A carrying pad swivels and tilts on a spherical roller bearing, and this ring holds the bearing's 80 mm outer ring, which lies between z = 186 and 209 mm on the pad's axis (z from the floor, pad lowered). Above it, at z = 209, lies a 108 mm plate, 6 mm thick, with four countersunk M5 holes on a 92 mm circle at 20°, 110°, 200° and 290°; below it is a flat flange at z = 181, on which the ring must stop the pad at 3° of tilt about z = 197.5. The plate passes the 24.5 kN load straight to the bearing, while the ring takes up to 8.5 kN of sideways traction; the site is a dry factory floor, and 60 are needed a year.

The ring centres the bearing, hangs from the plate and stops the tilt while the pad is down. All of that is round, so it is turned from C45 and zinc-plated, with bearing seat and top face cut in one chucking so that they are square to each other.

The seat is 80 mm in diameter and 23 deep, so the plate lands on ring and bearing together. A lip of 74 mm bore keeps the bearing from dropping out. The outside follows the plate's 108 mm, which leaves a 14 mm wall for the four M5 threads; an M5 x 16 screw engages about 10 mm.

The underside sets the tilt. Its rim is 88 mm across and stands 44 x sin 3° = 2.3 mm above the flange, so it touches at 3°. From there a cone rises to the full diameter at z = 190, which keeps the outer edge clear.

CAD program (FreeCAD, mm):

```python
"""Pad ring."""

from math import cos, radians, sin, tan
import FreeCAD as App
import Part
from FreeCAD import Vector

PAD_D = 108
PAD_TOP = 215
PAD_TILT = 3
PAD_BEARING, PAD_BEARING_Z = (40, 80, 23), 186  # 22208
PAD_SEAT = PAD_BEARING_Z + PAD_BEARING[2]
GLAND_TOP = 181
PAD_CIRCLE = 92


def spun(*profile):
    """A solid of revolution about z, from (diameter, z) corners."""
    points = [Vector(d / 2, 0, z) for d, z in profile]
    face = Part.Face(Part.makePolygon(points + points[:1]))
    return face.revolve(Vector(0, 0, 0), Vector(0, 0, 1), 360)


def drill_point(d, depth):
    return [(d, -depth), (0, -depth - d / 2 / tan(radians(70)))]


def tapped_hole(d, pitch, depth):
    core = round(d - pitch, 1)
    return spun((0, 0), (d, 0), (d, -depth), (core, -depth), *drill_point(core, depth + 2 * pitch))


PITCH = {3: 0.5, 4: 0.7, 5: 0.8, 6: 1, 8: 1.25, 10: 1.5}


def circle(d, angles, u=0, v=0):
    return [(u + d / 2 * cos(radians(a)), v + d / 2 * sin(radians(a))) for a in angles]


PAD_SCREW_D, PAD_SCREW_LENGTH = 5, 16
PAD_SCREWS = [Vector(x, y, PAD_TOP) for x, y in circle(PAD_CIRCLE, range(20, 360, 90))]
PAD_RIM_D = 88
PAD_RIM_Z = GLAND_TOP + PAD_RIM_D / 2 * sin(radians(PAD_TILT))

outside = PAD_BEARING[1]
ring = spun((outside - 6, PAD_RIM_Z), (PAD_RIM_D, PAD_RIM_Z), (PAD_D, 190), (PAD_D, PAD_SEAT), (outside + 1, PAD_SEAT), (outside, PAD_SEAT - 0.5),
            (outside, PAD_BEARING_Z), (outside - 6, PAD_BEARING_Z))

pitch = PITCH[PAD_SCREW_D]
hole = tapped_hole(PAD_SCREW_D, pitch, PAD_SCREW_LENGTH + 1.6 * pitch)
for seat in PAD_SCREWS:
    ring = ring.cut(hole.translated(seat))

result = ring
Part.show(result)
```
